- The back cover of a platform's rear module, and the only place where cables enter.
- Datum: x from the module's middle, z from the crank axis, y outward from the panel's seat.
- Seats: tabs at y = 0 with M5 threads at x ±217, z −10 and −69. The housings step inward beyond x = ±227.
- Decks rest on the panel's top at z = 7. Their M8 screws come from above at x ±66 and ±131, y −15, with no access for a spanner below.
- The base plate's top is at z = −124, and its edge stops just behind the panel.
- To carry: six M23 power sockets (flange 35 mm, M3 on 28 mm square), whose cables are fed in with a 26 mm plug already on; one M23 signal socket (19.6 mm neck, flange 26 mm, M3 on 19.8 mm square); one M8 earth stud.
- Loads: a 300 N kick, and a 1 kN step at the deck's outer edge.

The panel is a cover, a socket plate and the deck's outer support at once. One 5 mm S235 sheet with a single bend does all three. It is laser-cut, so the many holes in its face need no tools of their own.

The face is 450 mm wide, ends 2 mm before the housings' step on each side, and runs down to z = −132 to cover most of the base plate's edge. The top folds inward into a flange with four 10.5 mm holes for press-in M8 nuts, since nobody can hold a nut there. These holes end 4.75 mm from the start of the bend, less than the sheet's thickness, so bending would pull them out of round and spoil the nuts' hold. They must be laser-cut at 8 mm and drilled to 10.5 mm after the bend.

The power openings are 27 mm, so the 26 mm plug passes. Four sockets stand in a row at z = −32 and two at z = −80, 46 mm or more apart, which leaves at least 11 mm between flanges. The signal socket sits low in the middle, and the earth stud has its own hole at x = 112. Socket screws go into M3 threads in the sheet. The seats of sockets and stud stay free of powder, so that they make contact with the steel.

The model, in build123d:

```python
"""Rear panel. The side panel that carries the sockets and the earth stud; it is bare under them"""

import math
from build123d import *

HANDS = (1, -1)
SHEET = 5
BEND_R = 5
BEND_OUT = BEND_R + SHEET
CLEAR = {3: 3.4, 4: 4.5, 5: 5.5, 6: 6.6, 8: 9, 10: 11}  # ISO 273 medium
PIN_HOLE = 8.5  # for the M8 earth stud, 0.1 over ISO 273 fine
CLINCH_HOLE = 10.5
DECK_Z = 7  # top of the flanges that the decks lie on
DECK_SCREW_X, CENTRE_SCREW_X, DECK_SCREW_Y = 131, 66, (99, -58)
PANEL_Y, PANEL_HALF, PANEL_LOW, PANEL_FLANGE = 114, 225, -132, (212, 26)
PANEL_SCREWS = [(217, -10), (217, -69)]
POWER_HOLES = 28
POWER_CUT = 27
POWER_PITCH, POWER_ROWS = 46, (-32, -80)
POWER_AT = [*[(-s * POWER_PITCH, POWER_ROWS[1]) for s in HANDS], *[((n - 1.5) * POWER_PITCH, POWER_ROWS[0]) for n in range(4)]]  # the rear motors' cables cross, for slack
STUD_AT = (112, -100)
SIGNAL_Z = -98
SIGNAL_HOLES = 19.8
SIGNAL_CUT = 20
SUBTRACT = Mode.SUBTRACT


def outline(*corners):
    """A face through corners (x, y), or (x, y, radius) where they are rounded."""
    face = Face(Wire.make_polygon([c[:2] for c in corners]))
    for x, y, radius in (c for c in corners if len(c) == 3):
        face = face.fillet_2d(radius, [face.vertices().sort_by_distance((x, y, 0))[0]])
    return face


def symmetric(*half):
    """The corners of one half, and their mirror images across x = 0."""
    return [*half, *((-c[0], *c[1:]) for c in reversed(half) if c[0])]


def fold(flat, a, b, angle, t=SHEET, r=BEND_R):
    """Bends the sheet that stands on plane flat, along its edge a to b, upward by angle. Gives the plane of the next
    flat: x along the bend from a, y away from it. The sheet so far lies to the right of a to b."""
    start, end = flat.from_local_coords(a), flat.from_local_coords(b)
    edge = Plane(start, x_dir=end - start, z_dir=flat.z_dir)
    centre = start + flat.z_dir * (t + r if angle > 0 else -r)
    axis = Axis(centre, edge.x_dir * math.copysign(1, angle))
    section = Face(Wire.make_polygon([start, end, end + flat.z_dir * t, start + flat.z_dir * t]))
    add(Solid.revolve(section, abs(angle), axis))
    turn = Axis((0, 0, 0), axis.direction)
    return Plane(centre + (start - centre).rotate(turn, abs(angle)), edge.x_dir, edge.z_dir.rotate(turn, abs(angle)))


def onto(plane, *corners):
    """Corners (x, y, z), or (x, y, z, radius), as they lie on a sketch plane."""
    return [(*tuple(plane.to_local_coords(Vector(c[:3])))[:2], *c[3:]) for c in corners]


def holes(d, places):
    with Locations(*places):
        Circle(d / 2, mode=SUBTRACT)


def square(x, y=None):
    return [(i * x / 2, j * (y or x) / 2) for i in HANDS for j in HANDS]


def panel_blank():
    side = Plane.XZ.offset(-SHEET)
    half, deep = PANEL_FLANGE
    high = DECK_Z - BEND_OUT
    with BuildPart() as panel:
        with BuildSketch(side):
            add(outline(*symmetric((PANEL_HALF, PANEL_LOW, 2), (PANEL_HALF, high, 2))))
            holes(CLEAR[5], symmetric(*PANEL_SCREWS))
        extrude(amount=SHEET)
        flange = fold(side, (-half, high), (half, high), 90)
        with BuildSketch(flange):
            add(outline((0, 0), (2 * half, 0), (2 * half, deep, 4), (0, deep, 4)))
            holes(CLINCH_HOLE, onto(flange, *[(s * x, DECK_SCREW_Y[0] - PANEL_Y, 0) for s in HANDS for x in (DECK_SCREW_X, CENTRE_SCREW_X)]))
        extrude(amount=SHEET)
    return panel.part


with BuildPart() as panel:
    add(panel_blank())
    with BuildSketch(Plane.XZ):
        with Locations(*POWER_AT):
            Circle(POWER_CUT / 2)
            with Locations(*square(POWER_HOLES)):
                Circle(3 / 2)
        with Locations(STUD_AT):
            Circle(PIN_HOLE / 2)
        with Locations((0, SIGNAL_Z)):
            Circle(SIGNAL_CUT / 2)
            with Locations(*square(SIGNAL_HOLES)):
                Circle(3 / 2)
    extrude(amount=-SHEET, mode=SUBTRACT)

result = panel.part
```
